- Fixed claw on the front of a toy module. It curves forward and down, and its tip points at the table.
- Datum: centre of a 7.8 mm round hole in the front face of a beam, 25 mm above the table. Children fit the claw there and remove it by hand, and it must pop out, not snap, when knocked.
- The same claw sits 20 mm to the side, with a 9.9 mm wide plate between the two.
- The tip stays at least 5 mm off the table, and nothing reaches more than 30 mm in front of the beam.
- Other kit pieces attach at three places: a 4.9 mm stud in the tip, a peg through the side 5 mm from the beam's face, and a stud from outside, halfway round the curve at 45 degrees.
- Our shop moulds and machines; mould slides run only square to each other.
- 100,000 a year, two per module.

A quarter ring turns a forward-pointing root into a downward tip. With a mean radius of 19.2 mm the tip ends 5.8 mm above the table and the ring reaches 24.2 mm forward. It is 10 mm wide, which leaves room for the plate.

I mould it in ABS, parted in the plane of the arc. Pockets 4.5 mm deep from both sides leave a 1 mm web and walls of about 1 mm along the curve. The ends are less even: the outer wall thins to 0.6 mm at the floor of the tip's socket, and the corner between the side hole and the root face is 3 mm thick and may show a sink mark. The root is a 4.9 mm stud with four gripping ribs, meant to pull out under a knock; that needs a trial.

The tip's socket is 5 mm deep and one slide forms it. The outer hole lies at 45° to that slide, which our tooling can't follow. A second slide, square to the first, cores only a slanting part of it, and a flat-ended form drill with the hole's taper and mouth brings it to size, 5.7 mm deep in its own tube. A pointed drill would break through the tube's 1 mm floor. Until it is drilled, the wedge that the slide leaves is about 4 mm thick, the heaviest spot in the moulding: it cools last, and the drill may open voids in it. A post behind the tube ties it to the inner wall. The drilling adds a handling step to every claw.

The part in CadQuery (millimetres):

```python
"""Claw."""

import math
import cadquery as cq

GRID = 10  # hole pitch and beam section
HALF = GRID / 2
BORE = 7.8  # the kit's round hole
MOUTH_D, MOUTH_DEPTH = 8.3, 0.8
TUBE_D = 9.8  # outside of the tube round a hole
WALL = 1
ROUND_DRAFT = 0.75
POCKET_DRAFT = 1
POCKET_SLOPE = math.tan(math.radians(POCKET_DRAFT))
LEAD = 0.3  # lead-in chamfer
EDGE = 0.2  # edge radius
GRIP = 0.05  # interference over the four ribs of every peg and stud; the hole's thin wall is their spring, and lets go at about 25 N
SLIP = 0.05  # clearance of the faces that only guide them
STUD_L, STUD_CAP, STUD_RIB = 4.9, 1.3, 1.2
CLAW_R = 19.2  # middle of the quarter ring
CLAW_ARC, CLAW_SIDE_HOLE = 90, -30  # the side hole's angle from the radial hole
CLAW_TIP = 7  # closed length at the tip
CLAW_POCKET = 4.5  # depth from each side
CLAW_TUBE_L, CLAW_POST_D = 6.7, 3.5  # the radial hole's tube, and the post from its end to the inner wall
CLAW_TUBE_START = 0.85  # both end this far inside the faces of the walls
CLAW_SOCKET = CLAW_TUBE_L - WALL  # depth of the radial hole
CLAW_TIP_SOCKET = HALF  # takes a stud or peg, so that the ring can be chained


def facing(part, origin, normal, x_dir=None):
    """The part, placed as a feature on a face with that outward normal."""
    plane = cq.Plane(cq.Vector(origin), x_dir, cq.Vector(normal))
    return cq.Workplane(obj=part.val().moved(plane.location))


def polar(radius, angle):
    return radius * math.cos(math.radians(angle)), radius * math.sin(math.radians(angle))


def turned(points):
    """A solid of revolution about z, from its (radius, height) outline."""
    return cq.Workplane("XZ").polyline(points).close().revolve(360, (0, 0, 0), (0, 1, 0))


def hole_radius(depth):
    """A kit hole is narrowest at half a beam's depth; studs and pegs have the same taper."""
    return BORE / 2 + (HALF - depth) * math.tan(math.radians(ROUND_DRAFT))


def socket(depth):
    """The room of a kit hole below a face at z = 0: mouth, lead-in and seat."""
    step = MOUTH_DEPTH + EDGE
    return turned([(0, 0), (MOUTH_D / 2, 0), (MOUTH_D / 2 - 3 * MOUTH_DEPTH * POCKET_SLOPE, -MOUTH_DEPTH),
                   (hole_radius(step), -step), (hole_radius(depth), -depth), (0, -depth)])


def plug_side(start, end, fit):
    """The (radius, height) outline of a stud or peg up to its lead-in; fit is what it has more than the hole."""
    tip = hole_radius(end) + fit / 2
    return [(hole_radius(start) + fit / 2, start), (tip, end - LEAD), (tip - LEAD, end)]


def drafted(start, end, half_width):
    """An outline from start to end along y that is longest at x = 0 and drafted toward both sides."""
    lean = half_width * POCKET_SLOPE
    return [(0, start), (half_width, start + lean), (half_width, end - lean), (0, end), (-half_width, end - lean), (-half_width, start + lean)]


def stud():
    """The kit's stud on z = 0: four ribs that grip, under a round cap that guides. Its mould opens along x."""
    cap = STUD_L - STUD_CAP
    ribs = [(hole_radius(z) + GRIP / 2, z) for z in (-WALL, cap - LEAD)]
    base = cq.Workplane("XY", origin=(0, 0, -EDGE))
    return (
        base.polyline(drafted(-STUD_RIB / 2, STUD_RIB / 2, HALF)).close().extrude(STUD_L)
        .union(base.rect(STUD_RIB, GRID).extrude(STUD_L))
        .union(cq.Workplane("XZ").polyline(drafted(cap, STUD_L, HALF)).close().extrude(HALF, both=True))
        .intersect(turned([(0, -WALL), *ribs, *plug_side(cap - SLIP, STUD_L, -SLIP), (0, STUD_L + WALL)]))
    )


def stud_seat(diameter, height):
    """A round boss on z = 0 with a drafted face. Its mould opens along x."""
    return (
        cq.Workplane("XY").circle(diameter / 2).extrude(height)
        .intersect(cq.Workplane("XZ").polyline(drafted(-WALL, height, HALF)).close().extrude(HALF, both=True))
        .edges("%ELLIPSE").fillet(EDGE)
    )


def claw_pocket():
    """The drafted pocket in the bottom of the claw, between the side hole and the tip."""
    inner, outer, end = CLAW_R - HALF + WALL, CLAW_R + HALF - WALL, CLAW_ARC / 2

    def at_hole(radius):
        """Where the wall round the side hole meets a circle about the origin."""
        cosine = (radius**2 + CLAW_R**2 - HALF**2) / (2 * radius * CLAW_R)
        return polar(radius, CLAW_SIDE_HOLE + math.degrees(math.acos(cosine)))

    def at_tip(radius):
        """Where the closed tip meets a circle about the origin."""
        return polar(radius, end - math.degrees(math.asin(CLAW_TIP / radius)))

    hole_x, hole_y = polar(CLAW_R, CLAW_SIDE_HOLE)
    wall_x, wall_y = polar(HALF, CLAW_SIDE_HOLE + 90)
    bay = (
        cq.Sketch()
        .arc(at_hole(inner), (hole_x + wall_x, hole_y + wall_y), at_hole(outer))
        .arc(at_hole(outer), (outer, 0.0), at_tip(outer))
        .segment(at_tip(outer), at_tip(inner))
        .arc(at_tip(inner), (inner, 0.0), at_hole(inner))
        .assemble()
        .vertices()
        .fillet(EDGE)
    )
    return cq.Workplane("XY", origin=(0, 0, -HALF)).placeSketch(bay).extrude(CLAW_POCKET, taper=POCKET_DRAFT)


def claw_body():
    """A quarter ring about the origin with its radial hole on the x axis, its root toward -y and its tip toward +y."""
    inner, outer, end = CLAW_R - HALF, CLAW_R + HALF, CLAW_ARC / 2
    ring = (
        cq.Workplane("XY")
        .moveTo(*polar(inner, -end))
        .lineTo(*polar(outer, -end))
        .threePointArc((outer, 0), polar(outer, end))
        .lineTo(*polar(inner, end))
        .threePointArc((inner, 0), polar(inner, -end))
        .close()
        .extrude(HALF, taper=ROUND_DRAFT)
        .mirror("XY", union=True)
    )
    pocket = claw_pocket()
    tube = stud_seat(TUBE_D, CLAW_TUBE_L - CLAW_TUBE_START)
    post = cq.Workplane("XY").circle(CLAW_POST_D / 2).extrude(GRID - 2 * CLAW_TUBE_START)
    tube_place = (outer - CLAW_TUBE_START, 0, 0), (-1, 0, 0), (0, 0, 1)
    side_hole = socket(HALF).translate((*polar(CLAW_R, CLAW_SIDE_HOLE), HALF))
    return (
        ring
        .cut(pocket)
        .cut(pocket.mirror("XY"))
        .union(facing(tube, *tube_place))
        .union(facing(post, *tube_place))
        .union(facing(stud(), polar(CLAW_R, -end), polar(1, -end - 90), (0, 0, 1)))
        .cut(side_hole)
        .cut(side_hole.mirror("XY"))
        .cut(facing(socket(CLAW_TIP_SOCKET), polar(CLAW_R, end), polar(1, end + 90)))
    )


# The shop has no slanting slide, so the radial hole is cored in part and drilled to size
claw = claw_body().cut(facing(socket(CLAW_SOCKET), (CLAW_R + HALF, 0, 0), (1, 0, 0)))

result = claw
```
